On the left toe of a robot's base sits a bumper: a loose panel on soft foam that presses a switch when it meets something. This part carries the foam and frames the panel.
- Panel: round-ended, 164 × 72 mm, seen level from 20° to the robot's left of straight ahead. The cover leans back here, so over the slope the panel measures about a fifth more from top to bottom.
- Foam tape: 6 mm wide and 4 mm thick, round the panel's edge.
- Switch: 12 mm across, in the middle of the panel. Its tip stands 6.7 mm off the cover, and the resting panel's inner face must lie 7 mm off it. The switch is slid up to the panel from inside and bonded last, which takes up the scatter of foam and frame.
- Cover: plastic skin, curved both ways, given as a surface. It may not be drilled for this part.
- Load: about 15 N on the panel, and knocks from shoes and trolleys.
- Blue, so that the toe shows against the floor. 100 a year.

The switch sets the height. The panel rests 7 mm off the cover and the foam takes 4, so this frame is 3 mm high and leaves 0.3 mm before the switch is touched.

Seen the same way as the panel, its opening is 152 × 60 mm, which puts a ledge under the full 6 mm of tape and leaves the switch free. Outside it measures 192 × 84 mm, so a blue edge shows round the panel, 6 mm wide above and below and 14 mm at the ends. It shields the foam only from what slides along the cover less than 3 mm off it. Above that the foam's edge stands bare up to the panel, and a scraping shoe can tear it, so the tape must be looked at in service and renewed when torn. The switch was set to the old tape and new foam may differ by more than the 0.3 mm, so the switch must then be freed, slid up to the panel again and bonded afresh.

Both faces follow the cover's double curve, because a flat frame would leave the foam unevenly squeezed and the switch gap uncertain. It is sintered in PA12, which gives that curve without a mould, then painted and glued on.

CAD program (CadQuery, mm):

```python
"""Left toe bezel, drawn where it sits on the robot: z = 0 is the floor, the robot faces -Y and its left is +X.
SHOE is the outer face of the cover, from which the bezel's height counts."""

import math
import cadquery as cq

# Rows: height, half width, front y, back y, y of the widest line,
# fullness (2 an ellipse, 5 nearly square), depth of the crease down the front and by how much the back is narrower.
SHOE = ((30, 309, -330, 320, -170, 2.9, 62, 30), (60, 305, -323, 314, -165, 2.9, 64, 29), (100, 294, -304, 295, -150, 2.9, 66, 22),
        (140, 277, -273, 262, -120, 2.9, 62, 13), (175, 255, -233, 220, -80, 2.9, 54, 5), (196, 234, -197, 186, -45, 3, 44, 1),
        (205, 208, -162, 156, -15, 3, 30, 0))
POINTS = 48  # round each section
SECTIONS = 14
CREASE = 78  # half width of the crease


def running(lengths):
    """Running totals, from 0."""
    run = [0]
    for length in lengths:
        run.append(run[-1] + length)
    return run


def locate(run, s):
    """Index of the last running total that is not beyond s."""
    return max(i for i, r in enumerate(run) if r <= s)


def outline(row):
    """Points round one section, anticlockwise from the middle of the back."""
    z, half, front, back, widest, fullness, crease, taper = row
    steps, quarters = POINTS // 4, []
    for depth, narrower in ((back - widest, taper), (front - widest, 0)):
        fine = []
        for k in range(201):
            across, along = (abs(f(k * math.pi / 400)) ** (2 / fullness) for f in (math.sin, math.cos))
            fine.append(cq.Vector((half - narrower * along) * across, widest + depth * along, z))
        run = running((b - a).Length for a, b in zip(fine, fine[1:]))
        quarter = []
        for k in range(steps):
            s = run[-1] * k / steps
            i = locate(run, s)
            quarter.append(fine[i] + (fine[i + 1] - fine[i]) * ((s - run[i]) / (run[i + 1] - run[i])))
        quarters.append(quarter + [fine[-1]])
    creased = [p + cq.Vector(0, crease * math.exp(-(p.x / CREASE) ** 2), 0) for p in quarters[1]]
    side = quarters[0] + creased[-2::-1]
    return [cq.Vector(-p.x, p.y, z) for p in side] + side[-2:0:-1]


def faired(rows):
    """The rows at gentle steps, on curves that pass through the given ones and never overshoot them."""
    steps = [math.hypot(b[0] - a[0], max(abs(v - u) for u, v in zip(a[1:4], b[1:4]))) ** 0.6 for a, b in zip(rows, rows[1:])]
    rates = [[(v - u) / h for u, v in zip(a, b)] for a, b, h in zip(rows, rows[1:], steps)]
    slopes = [rates[0], *([2 * p * q / (p + q) if p * q > 0 else 0 for p, q in zip(a, b)] for a, b in zip(rates, rates[1:])), rates[-1]]
    run, out = running(steps), []
    for i in range(SECTIONS - 1):
        s = i * run[-1] / (SECTIONS - 1)
        k = locate(run, s)
        t, h = (s - run[k]) / steps[k], steps[k]
        out.append([(1 + 2 * t) * (1 - t) ** 2 * a + t * (1 - t) ** 2 * h * p + t * t * (3 - 2 * t) * b + t * t * (t - 1) * h * q
                    for a, b, p, q in zip(rows[k], rows[k + 1], slopes[k], slopes[k + 1])])
    return [*out, rows[-1]]


def body(rows, inset):
    """The room that lies inset within the form, or round it if negative; it runs past both ends."""
    grid = [outline(row) for row in faired(rows)]
    ends = {0: rows[0][0] - 1, len(grid) - 1: rows[-1][0] + 1}
    wires = []
    for i, ring in enumerate(grid):
        points = []
        for k, point in enumerate(ring):
            rise = grid[min(i + 1, len(grid) - 1)][k] - grid[max(i - 1, 0)][k]
            point = point - (ring[(k + 1) % len(ring)] - ring[k - 1]).cross(rise).normalized() * inset
            points.append(point + rise * ((ends[i] - point.z) / rise.z) if i in ends else point)
        edge = cq.Edge.makeSpline(points, periodic=True, parameters=list(range(len(points) + 1)))
        wires.append(cq.Wire.assembleEdges([edge]))
    return cq.Solid.makeLoft(wires)


GLUE_LINE = 0.1

TOE = (192, 84)
TOE_WAY = cq.Vector(0.36, -1, 0)
TOE_BEZEL_H = 3
TOE_LEDGE = 6
TOE_END = 8
TOE_PLANE = cq.Plane((194, -282, 102), cq.Vector(0, 0, 1).cross(TOE_WAY), TOE_WAY)


def toe_prism(shrink):
    """Inside the bezel's edge the ends draw in further than top and bottom."""
    return (
        cq.Workplane(TOE_PLANE)
        .workplane(offset=-110)
        .slot2D(TOE[0] - 2 * (shrink + TOE_END * bool(shrink)), TOE[1] - 2 * shrink)
        .extrude(170)
    )


def make_left_toe_bezel():
    return (
        toe_prism(0)
        .cut(toe_prism(2 * TOE_LEDGE))
        .intersect(cq.Workplane(obj=body(SHOE, -TOE_BEZEL_H)))
        .cut(cq.Workplane(obj=body(SHOE, -GLUE_LINE / 2)))
    )


result = make_left_toe_bezel()
```
